Two free-running wheels carry a site heater, and this is the fixed shaft between them. All distances are from its middle.

The frame's 19 mm tube legs stand at 149 mm each side, cross-drilled 10.3 mm. A loose spacer, 10.4 mm in the bore, runs from each leg's outer face to 177.5. The wheel hub, bored 10.3 mm, takes up 178 to 206, and the wheel's load acts at 196. With the shaft centred, keep each wheel on with no more than 1 mm of end play. A snap-on trim covers the end, with its inner face at 214, and must come off for service.

Each wheel presses up with 120 N when the heater is rolled, and twice that over a threshold. Expect wet, dusty floors. 20,000 a year.

With bores of 10.3 mm on both neighbours, a 10 mm bright bar fits as it comes, so only its ends need work. At 240 N a wheel the bar bends by 240 × 47 = 11.3 N·m at the frame legs, which gives about 115 MPa. Bright free-cutting steel yields at around 400.

I choose 11SMnPb30 because it turns quickly, and zinc plate it against wet floors.

Each end has a groove 8 mm in diameter and 1.05 wide for a standard DIN 6799 clip. It starts at 208.4, which leaves room for a 2 mm washer outside the hub and gives the wheel 0.9 mm of end play with the axle centred. The bar is 424 mm long, so its ends stop 2 mm short of the trims. A 0.5 mm chamfer helps it through the frame and hubs.

CAD program (OpenSCAD, mm):

```openscad
// Axle.

$fn = 96;

AXLE_D = 10;
WHEEL_Y = 196;
CLIP_Z = 12.4;
CLIP_D = 8;
CLIP_W = 1.05;
AXLE_L = 2 * (WHEEL_Y + 16);

r = AXLE_D / 2;
end = AXLE_L / 2;
groove = WHEEL_Y + CLIP_Z;
half = [
    [r, groove],
    [CLIP_D / 2, groove],
    [CLIP_D / 2, groove + CLIP_W],
    [r, groove + CLIP_W],
    [r, end - 0.5],
    [r - 0.5, end],
    [0, end]
];

rotate_extrude()
    polygon(concat(half, [for (i = [len(half) - 1 : -1 : 0]) [half[i][0], -half[i][1]]]));
```
